A two-pole 100 A main switch clips on a 35 mm rail. This part is its middle body, between two outer shells, and parts live from neutral. Positions are (out from the rail's face, up from its middle) in mm; the poles' middle planes are 17.8 mm apart.

Each pole has:
- Copper bars, 11 × 2.5 mm, with rear faces at 19 out: one from 4 to 47.6 up, one from -41.6 to -6.
- M5 clamps at heights 42, 32 and -36, driven from the front with 150 N. Their conductors enter from above and below.
- A contact slider, 11.4 × 4.4 mm, moving 5 mm at height -1, sprung outward.
- Two arc chutes, 9.25 × 7 mm at their sides, centred at (26.7, 17.7) and (26.7, -19.7).
- A rail clip, 12 mm wide, sprung up behind the rail's lower lip and drawn 2.2 mm down to let go.

Shared:
- A 3 mm handle spindle at (62.5, -1).
- A handle on it, with a drum in each pole, 14.6 mm wide and 19.4 mm across, that stands out through the nose.
- Four 2 mm rivets at (-0.6, -37), (3.1, 37) and (50.5, ±16.8).
- Nose 45 mm high, 66 out; shoulders at 44; top and bottom edges at 49 and -43 up.

4 kV impulse; arcs; 50,000 a year.

Both poles need the same room, one on each side of an insulating wall. I make them as one moulding, two open trays back to back, so nothing has to be joined between live and neutral. Each tray has a 1.2 mm floor, which makes the middle wall 2.4 mm thick.

The material is glass-filled, flame-retardant PA6, for stiffness under the driver and safety near arcs. The mould parts in the middle wall, and each half forms one pole's room. Walls and ribs have 0.6° of draft away from it. Main roots have 0.4 mm radii, while the chute seats stay square for the chutes' edges.

Ribs do the locating. They bed each copper bar, guide the slider and its return spring, and box in the clamps. Slots in the top and bottom edges let the arc gas out. Bosses carry the spindle and rivets through the wall. The part is 17.8 mm wide and is gated on its rear face.

CAD program (build123d, mm):

```python
"""Switch frame. The inner halves of both poles, back to back; its middle wall parts live from neutral."""

import math
from collections import namedtuple
from build123d import *

HALF, WALL, DRAFT, FLOOR_R = 8.9, 1.2, 0.6, 0.4
SEAM, SNUG, PLAY, GLIDE, LOOSE = 0.02, 0.05, 0.1, 0.15, 0.2  # clearances a side, from a joint face to a free guide
ROOM, SUNK = HALF - WALL, WALL / 2  # a rib ends sunk in the wall that it meets
SHOULDER, FRONT, NOSE, BODY = 44, 66, 22.5, 45
FOOT, FOOT_HALF, HOOK_SLOT, HOOK_REACH = 5, 17.75, 1.3, 1.7  # DIN foot for the EN 60715 rail with its coat
HOOK_MOUTH = 1.7  # the slot flares, so that a device hooks on tilted by 15 degrees
RIVET_D, RIVET_HEAD, RIVET_SINK, RIVET_BOSS = 2, 3.5, 1.3, 3.1
CLIP_RIVET = (-0.6, -37)
HOOK_RIVET = (3.1, 37)
CHIN_RIVET = (50.5, -16.8)
CASE_RIVETS = {CLIP_RIVET: [], HOOK_RIVET: [], CHIN_RIVET: [(0, -5)]}  # place: the webs that tie its boss to the walls
CLIP_W = 12
CLIP_HEAD = -22.7
CLIP_TRAVEL = 2.2
CLIP_T = 1
CLIP_BACK = CLIP_T + GLIDE - FOOT
RCD_SPRING = (0.7, 5, 13, 16.4, 8)
SMALL_SPRING = (0.35, 2.6, 8.3, 11, 11)
RETURN_SPRING = (0.45, 4, 16, 20, 12)
SEAT_LEAN = 0.07
TERMINAL_V, CLAMP_U, MOUTH_U, POCKET_U, STRAP_END, BLIND_SEAT = 36, 19, 10.5, 7.5, 41.6, 0.7
CAGE_PLAY = 0.5
DRIVER_D = 6.4
MOUTH_FLAT = 4.4
CAGE = (1.5, 9, 10, 9, 5, 0.75)
WIDE_CAGE = (1.8, 11.4, 12.5, 9, 5, 2.7)
PAN_HEADS = {3: (5.6, 2.4), 4: (8, 3.1), 5: (9.5, 3.7)}  # ISO 7045
CLAMP_SCREW_L = 12
HANDLE_AT = (62.5, -13)
DRUM_R = 7
DRUM_GAP = 0.25
Toggle = namedtuple("Toggle", "name lift crank link wire bend peg rim eye trip paddle paddle_end arm_at pin arm_t spring let_in")
RCD = Toggle("RCD", lift=12, crank=3.3, link=13.3, wire=1.8, bend=1.8, peg=-120, rim=2.8, eye=3.4,
             trip=11, paddle=(-17.5, -5.5), paddle_end=-1.2, arm_at=(-13, 2.5), pin=(3, 6), arm_t=3, spring=RCD_SPRING, let_in=2)
TIP = 4
TIP_T = 0.8
PLATE_T = 1
PLATE_PITCH = 1.95
PLATE_L = 13.4
PLATE_W = 12.2
CHEEK_W = 7
VENT = (2.4, 14)
VENT_U = (1.5, 5)
GATE_GAP = 3  # in each long side of a chute's seat, for the vestige of the cheek's gate
SWITCH_V, TWIN_V, TWIN_SCREWS = (-43, 49), 37, (-5, 5)
ROCKER_AT = (HANDLE_AT[0], HANDLE_AT[1] + RCD.lift)
ROCKER_R = 9.7
ROCKER_W = 14.6
SPINDLE_D = 3
SPINDLE_L = 34
SWITCH_RIVETS = {**CASE_RIVETS, (CHIN_RIVET[0], -CHIN_RIVET[1]): [(0, 5)]}
SWITCH_GAP = 3.6
SWITCH_TIPS = 8
BUS_T = 2.5
BUS_W = 11
BRIDGE_L = 21
SLIDER_T = 4.4
SLIDER_W = 11.4
SLIDER_HEEL = 1.8
SLIDER_TRAVEL, SLIDER_SHOULDER, SLIDER_GUIDE_U, RETURN_CUP, BUS_NOSE, SWITCH_PLATES = SWITCH_GAP + 1.4, 42, (31, 50), 7, 3, 4
BRIDGE_U, BRIDGE_GUIDE = CLAMP_U + BUS_T + 2 * TIP_T + SWITCH_GAP, (BRIDGE_L + WALL) / 2 + 2 * PLAY
SWITCH_CHUTES = [(BRIDGE_U, ROCKER_AT[1] + end * (BRIDGE_GUIDE + (WALL + PLATE_L) / 2 + PLAY)) for end in (-1, 1)]


def plus(a, b):
    return a[0] + b[0], a[1] + b[1]


def heading(a, b):
    return math.degrees(math.atan2(b[1] - a[1], b[0] - a[0]))


def outline(*points, r=0):
    area = sum(a[0] * b[1] - b[0] * a[1] for a, b in zip(points, points[1:] + points[:1]))
    with BuildSketch() as sketch:
        Polygon(*(points if area > 0 else points[::-1]), align=None)
        if r:
            fillet(sketch.vertices(), r)
    return sketch.sketch


def rect(x0, x1, y0, y1, r=0):
    return outline((x0, y0), (x1, y0), (x1, y1), (x0, y1), r=r)


def centred(width, height, at=(0, 0), r=0):
    return rect(at[0] - width / 2, at[0] + width / 2, at[1] - height / 2, at[1] + height / 2, r)


def disc(radius, at=(0, 0)):
    with BuildSketch() as sketch:
        with Locations(at):
            Circle(radius)
    return sketch.sketch


def prisms(sketches, start, end, draft, on):
    plane, way = on.offset(start), on.z_dir * math.copysign(1, end - start)
    solids = []
    for sketch in sketches if isinstance(sketches, list) else [sketches]:
        for face in sketch.faces():
            prism = Solid.extrude(plane * face, way * abs(end - start))
            walls = [wall for wall in prism.faces() if draft and abs(wall.normal_at().dot(way)) < 0.01]
            solids.append(prism.draft(walls, Plane(plane.origin, z_dir=way), draft) if draft else prism)
    return solids


def pad(sketches, start, end, draft=0, on=Plane.XY, mode=Mode.ADD):
    """Extrudes one sketch or several from start to end along a plane's normal; with draft they narrow toward the end."""
    add(prisms(sketches, start, end, draft, on), mode=mode)


def cut(sketches, start, end, draft=0, on=Plane.XY):
    pad(sketches, start, end, draft, on, Mode.SUBTRACT)


ALONG_X = Plane.YZ  # sketches in (Y, Z)
ALONG_Y = Plane.ZX  # sketches in (Z, X)


def case_outline(low, high, front, inset=0.0, nose=NOSE):
    """A device seen from the side; a front behind the shoulders is a bay. With an inset, the room inside."""
    i, step = inset, math.copysign(inset, front - SHOULDER)
    face = [(SHOULDER - i, low + i), (SHOULDER - i, step - nose), (front - i, step - nose), (front - i, nose - step),
            (SHOULDER - i, nose - step), (SHOULDER - i, high - i), (i - FOOT, high - i), (i - FOOT, FOOT_HALF + i)]
    if inset:
        return outline(*face, (i, FOOT_HALF + i), (i, low + i))
    hook = [(-2.8, FOOT_HALF - HOOK_REACH), (-HOOK_MOUTH, FOOT_HALF - HOOK_REACH), (-HOOK_SLOT, FOOT_HALF)]
    return outline(*face, *hook, (0, FOOT_HALF), (0, -FOOT_HALF), (-FOOT, -FOOT_HALF), (-FOOT, low))


def level_rib(v, start, end):
    return rect(start, end, v - WALL / 2, v + WALL / 2)


def upright_rib(u, start, end):
    return rect(u - WALL / 2, u + WALL / 2, start, end)


def ribs(side, sketches, short=0.0):
    """Ribs and bosses that rise from the floor, and stop short of the parting."""
    pad(sketches, side * ROOM, side * short, DRAFT)


def notch(side, sketches, depth):
    cut(sketches, 0, side * depth, DRAFT)


def round_roots(half, side):
    """Rounds the root of each wall, rib and boss that rises from the floor by more than the radius."""
    floor = half.faces().filter_by(Plane.XY).filter_by(lambda face: abs(side * face.center().Z - ROOM) < SEAM)
    standing = set(half.faces().filter_by(lambda face: side * face.center().Z < ROOM - FLOOR_R / 2).edges())
    fillet([edge for edge in floor.edges() if edge in standing], FLOOR_R)


def tray(side, low=-BODY, high=BODY, front=FRONT, bump=None, nose=NOSE, inner=False):
    """An inner tray is moulded back to back with another, so its outside is drafted from the floor."""
    outside, inside = case_outline(low, high, front, 0, nose), case_outline(low, high, front, WALL, nose)
    if bump:
        outside, inside = outside + disc(DRUM_R, bump), inside + disc(DRUM_R - WALL, bump)
    pad(outside, *((side * HALF, 0) if inner else (0, side * HALF)), DRAFT)
    notch(side, inside, ROOM)


def rivet_bosses(side, places, inner=False):
    """A boss that stands clear of its wall has a thin web; one that touches it has a wide one."""
    for at, webs in places.items():
        boss = disc(RIVET_BOSS)
        for web in webs:
            reach = math.hypot(*web)
            half = WALL / 2 if reach > RIVET_BOSS + 1 else RIVET_BOSS - SUNK
            boss += Rot(0, 0, heading((0, 0), web)) * rect(0, reach, -half, half)
        ribs(side, Pos(at) * boss)
    cut([disc(RIVET_D / 2 + SNUG, at) for at in places], *((side * HALF, 0) if inner else (0, side * HALF)), -DRAFT)
    if not inner:
        cut([disc(RIVET_HEAD / 2 + PLAY, at) for at in places], side * HALF, side * (HALF - RIVET_SINK))


def clip_channel(side, low):
    """The way of the rail clip, the room of its spring, and coring beside them."""
    seat, lip, ledge = CLIP_HEAD - SMALL_SPRING[2], -FOOT_HALF - WALL, CLIP_HEAD - CLIP_TRAVEL
    back, roof, catch = CLIP_BACK - GLIDE, CLIP_BACK + CLIP_T + GLIDE, GLIDE - HOOK_SLOT
    cored = roof + WALL - PLAY
    way = outline((back, low - 1), (roof, low - 1), (roof, ledge), (0, ledge), (0, lip), (catch, lip), (catch, 1 - FOOT_HALF), (back, 1 - FOOT_HALF))
    notch(side, way, CLIP_W / 2 + LOOSE)
    cut(rect(back, 0, seat, ledge + 1), 0, side * (SMALL_SPRING[1] / 2 + GLIDE))
    notch(side, [rect(cored, 0, low + WALL, CLIP_RIVET[1] - RIVET_BOSS), rect(cored, 0, CLIP_RIVET[1] + RIVET_BOSS, seat - WALL),
                 rect(cored, 0, seat + 2 * LOOSE, ledge - WALL), rect(roof + LOOSE, 0, ledge + 2 * GLIDE, lip - 2 * GLIDE)], ROOM)


def chamber(side, v, strap_t, strap_w, cage=CAGE, seat=WALL + PLAY, screws=(0,), ledges=False):
    """The pocket of a lift terminal: it guides a cage for each screw, traps the screw's head and carries the strap at both ends.
    Ledges in the mouth's corners, which this part leaves out, would bed the strap against a screwdriver's thrust."""
    t, width, _, length, thread, _ = cage
    way, length, play = math.copysign(1, v), length + screws[-1] - screws[0], SNUG if ledges else PLAY
    inner, outer = (v + end * way * (length / 2 + CAGE_PLAY) for end in (-1, 1))
    head, across = CLAMP_U + strap_t + CLAMP_SCREW_L + PAN_HEADS[thread][1], (inner - way * SUNK, outer + way * SUNK)
    walls = [rect(POCKET_U, SHOULDER - SUNK, inner, inner - way * WALL), rect(POCKET_U, SHOULDER - SUNK, outer, outer + way * WALL)]
    ribs(side, [*walls, rect(POCKET_U, POCKET_U + WALL + LOOSE, *across), rect(head - PLAY, head + WALL, *across)])
    if width / 2 + t + CAGE_PLAY < ROOM:
        ribs(side, rect(POCKET_U + SUNK, head + SUNK, v - CAGE_PLAY, v + CAGE_PLAY), width / 2 + t + GLIDE)
    cut([disc(DRIVER_D / 2, (v + shift, 0)) for shift in screws], head - 1, SHOULDER + 1, on=ALONG_X)
    with BuildPart(mode=Mode.PRIVATE) as mouth:  # the conductor's way in
        pad(rect(MOUTH_U, CLAMP_U, outer - way, outer + way * length), 0, side * width / 2, DRAFT)
        if ledges:
            corner = (side * MOUTH_FLAT / 2, CLAMP_U)
            cut(outline(corner, plus(corner, (side * width, 0)), plus(corner, (side * width, -width))), v, outer + way * length, on=ALONG_Y)
    add(mouth.part, mode=Mode.SUBTRACT)
    notch(side, rect(CLAMP_U - play, CLAMP_U + strap_t + play, inner - way * 2, outer + way * seat), strap_w / 2 + PLAY)


def chute_seat(side, at, plates, open_behind=False):
    """A low frame round the cheek of an arc chute whose plates are stacked along u; its root stays square for the cheek's edge"""
    length, width = cheek_length(plates) + 2 * PLAY, CHEEK_W + 2 * PLAY
    frame = centred(length + 2 * (WALL + LOOSE), width + 2 * WALL, at, FLOOR_R) - centred(length, width, at) - centred(GATE_GAP, 2 * width, at)
    ribs(side, frame - rect(0, at[0] - length / 2 + PLAY, -BODY, BODY) if open_behind else frame, PLATE_W / 2 + LOOSE)


def arc_vents(side, edge, double_wall=True):
    """Two slots at the rear of the top or bottom edge; in a double wall a rib keeps their gas from the terminal's mouth."""
    end = math.copysign(1, edge)
    if double_wall:
        ribs(side, rect(MOUTH_U - 1.6, MOUTH_U - 0.2, end * STRAP_END, edge - end * SUNK))
    notch(side, [rect(u, u + VENT[0], edge + end, edge - 2 * end) for u in VENT_U], VENT[1] / 2)


def cheek_length(plates):
    return (plates - 1) * PLATE_PITCH + PLATE_T + 2 * WALL


SLIDER_REAR = BRIDGE_U - SLIDER_HEEL
SLIDER_NECK = WALL
RETURN_SEAT = SLIDER_REAR - RETURN_SPRING[2]
SWITCH_LINK_W, ROCKER_WAY = SLIDER_NECK + RCD.bend, ROCKER_R + DRUM_GAP


def switch_half(side, inner=False):
    v, guide = ROCKER_AT[1], (SLIDER_T + WALL) / 2 + PLAY
    cup = (RETURN_SEAT - 1, RETURN_SEAT + RETURN_CUP)
    with BuildPart() as half:
        tray(side, *SWITCH_V, inner=inner)
        # A shell has a T of ribs that keeps the link in its eyes
        if not inner:
            keep = ROCKER_AT[0] - ROCKER_R
            ribs(side, level_rib(v, SLIDER_SHOULDER + 2 * WALL, keep) + upright_rib(keep, v - guide, v + guide), SWITCH_LINK_W + RCD.wire / 2 + PLAY)
        # Guides of slider and return spring
        ribs(side, [level_rib(v + end * guide, *span) for end in (-1, 1)
                    for span in (SLIDER_GUIDE_U, cup)] + [rect(RETURN_SEAT - WALL, RETURN_SEAT + SEAT_LEAN, v - guide, v + guide)])
        ribs(side, level_rib(v, SLIDER_REAR - SLIDER_TRAVEL, SLIDER_SHOULDER), SLIDER_W / 2 + 0.15)
        ribs(side, level_rib(v, cup[0] + SUNK, cup[1]), RETURN_SPRING[1] / 2 + 0.15)
        # At each break: bed and end stop of the fixed bar, a guide for the bridge's corner, and the arc's vents
        for end, edge in zip((-1, 1), SWITCH_V):
            ribs(side, [level_rib(v + end * SWITCH_TIPS, SUNK, CLAMP_U),
                        level_rib(v + end * (SWITCH_TIPS - BUS_NOSE - (WALL + PLAY) / 2), CLAMP_U - 2, CLAMP_U + BUS_T)])
            ribs(side, level_rib(v + end * BRIDGE_GUIDE, CLAMP_U + BUS_T + PLAY, SLIDER_GUIDE_U[0]), TIP / 2 + 0.3)
            arc_vents(side, edge, False)
        chamber(side, -TERMINAL_V, BUS_T, BUS_W, WIDE_CAGE, BLIND_SEAT)
        chamber(side, TWIN_V, BUS_T, BUS_W, WIDE_CAGE, BLIND_SEAT, TWIN_SCREWS)
        rivet_bosses(side, SWITCH_RIVETS, inner)
        clip_channel(side, SWITCH_V[0])
        round_roots(half, side)
        for chute in SWITCH_CHUTES:
            chute_seat(side, chute, SWITCH_PLATES)
        notch(side, centred(4 * WALL, 2 * ROCKER_WAY, (FRONT, v)), ROCKER_W / 2 + PLAY)
        # Bearing of the spindle
        ribs(side, disc(SPINDLE_D / 2 + WALL, ROCKER_AT), ROCKER_W / 2)
        cut(disc(SPINDLE_D / 2 + SEAM, ROCKER_AT), 0, side * (HALF if inner else (SPINDLE_L + PLAY) / 2 - HALF))
    return half.part


with BuildPart() as frame:
    for pole in (-1, 1):
        add(Pos(0, 0, pole * HALF) * switch_half(-pole, True))

result = frame.part
```
